A robot's arm stands on this rotating base. From the turning axis, y rearward, a gear hub below locates in the middle with a spigot of just under 60 mm and ten M5 screws on a 97 mm circle. Two shoulder brackets with feet 15 mm thick stand on top at x ±124.7; each has M8 threads at y −120, −60, −5 and 50, a 6 mm dowel hole at y −90 and a dowel slot at y 22, and its bore, at y −90, must line up with the other's. Two actuator brackets stand at x ±175, with M8 screws at y −3 and 53. At stall each actuator pulls with 6 kN, in the worst pose straight up, and the arm presses each shoulder bracket's bore down as hard. A fixed cover of 270 mm diameter lies 2 mm below, and a fixed splash shield, from 162 mm ahead of the axis, 5 mm below. Three cable clips go on top. It works outdoors; 40 a year are wanted.

The upward pull at the actuators sizes the plate. Each stands on an ear, 34 mm outside its root, so 6 kN bends the root with 204 N m. The root is 114 mm wide; at 10 mm thick that is about 107 MPa, under half of what 6061-T6 bears before it yields. At 6 mm it would be about 300 MPa and yield.

Farther in, the plate bears more. The arm presses each shoulder bracket down 50 mm inside the pull and 115 mm ahead of it, so between bracket and hub 302 N m bend the plate and 690 N m twist it. Over its full 209 mm from front to back that is 87 MPa of bending and 99 MPa of shear, together about 190 MPa, or 70% of yield. The load gathers further at the hub, so the first plate must be pulled to stall and stay flat before more are cut.

The outline is laser-cut, 402 mm across the ears and 282 mm across the front. With only 2 mm of room below, the shoulder brackets' M8 screws are countersunk from underneath. Two reamed 6 mm dowel holes under each bracket, 112 mm apart, line up the bores, which clearance holes could not.

The actuator brackets' M8 threads are cut through the full 10 mm. The bore is 60 mm and leaves the middle open for cables.

The model, in FreeCAD:

```python
"""Turret plate."""

import math
import FreeCAD as App
import Part
from FreeCAD import Vector

Z = Vector(0, 0, 1)
SIDES = (-1, 1)
END_PLAY = 0.2
CLEAR = {3: 3.4, 4: 4.5, 5: 5.5, 6: 6.6, 8: 9, 10: 11}
SUNK_HEAD = {3: 6.72, 6: 13.44, 8: 17.92}  # ISO 10642
DOWEL_D, DOWEL_L = 6, 12  # ISO 8734
SLEW_INNER_PCD = 97
TURRET_T, TURRET_PILOT = 10, 60
SHOULDER_Y = -90
ARM_HALF = 115
BUSH_FLANGE = 2
CHEEK_X, CHEEK_T, CHEEK_SCREWS = ARM_HALF + BUSH_FLANGE + END_PLAY, 15, (-120, -60, -5, 50)
CHEEK_DOWELS = (-90, 22)
RAM_X = 175
RAM_FOOT = (25, 460)  # the actuators' lower pins: y, and height above the ground
CLEVIS_SCREWS = 56
CLIP_REACH = 14


def sin(degrees):
    return math.sin(math.radians(degrees))


def cos(degrees):
    return math.cos(math.radians(degrees))


def circle(pcd, count, start=0, z=0):
    """Points on a bolt circle."""
    return [(pcd / 2 * cos(start + 360 * k / count), pcd / 2 * sin(start + 360 * k / count), z) for k in range(count)]


def slab(corners, thickness):
    """A plate through corners (x, y, radius)."""
    points = [Vector(x, y, 0) for x, y, radius in corners]
    solid = Part.Face(Part.makePolygon(points + points[:1])).extrude(Z * thickness)
    for x, y, radius in corners:
        middle = Vector(x, y, thickness / 2)
        solid = solid.makeFillet(radius, [e for e in solid.Edges if e.CenterOfMass.distanceToPoint(middle) < 0.01])
    return solid


def drill(shape, d, spots, way, depth):
    return shape.cut([Part.makeCylinder(d / 2, depth, Vector(*spot), way) for spot in spots])


def sink(shape, d, spots, way, hole):
    """A 90 degree countersink or lead-in at the mouth of a hole."""
    return shape.cut([Part.makeCone(d / 2, hole / 2, (d - hole) / 2, Vector(*spot), way) for spot in spots])


side, ear, front, back = CHEEK_X + CHEEK_T + 9, RAM_X + 26, SHOULDER_Y - 50, RAM_FOOT[0] + 44
half = [(side, front, 10), (side, RAM_FOOT[0] - 70, 10), (ear, RAM_FOOT[0] - 42, 8), (ear, back, 8)]
screws = [(s * (CHEEK_X + CHEEK_T / 2), y, 0) for s in SIDES for y in CHEEK_SCREWS]
# tapped holes for the screws of the cable clips
clips = [(-CLIP_REACH, -72, 0)] + [(s * 62, 58 - CLIP_REACH, 0) for s in SIDES]

plate = slab(half + [(-x, y, r) for x, y, r in half[::-1]], TURRET_T)
plate = drill(plate, TURRET_PILOT, [(0, 0, 0)], Z, TURRET_T)
plate = drill(plate, CLEAR[5], circle(SLEW_INNER_PCD, 10), Z, TURRET_T)
plate = drill(plate, CLEAR[8], screws, Z, TURRET_T)
plate = sink(plate, SUNK_HEAD[8], screws, Z, CLEAR[8])
plate = drill(plate, DOWEL_D, [(s * (CHEEK_X + CHEEK_T / 2), y, TURRET_T) for s in SIDES for y in CHEEK_DOWELS], -Z, DOWEL_L / 2 + 1)
plate = drill(plate, 8, [(s * RAM_X, RAM_FOOT[0] + t * CLEVIS_SCREWS / 2, 0) for s in SIDES for t in SIDES], Z, TURRET_T)
plate = drill(plate, 4, clips, Z, TURRET_T)

result = plate
Part.show(result)
```
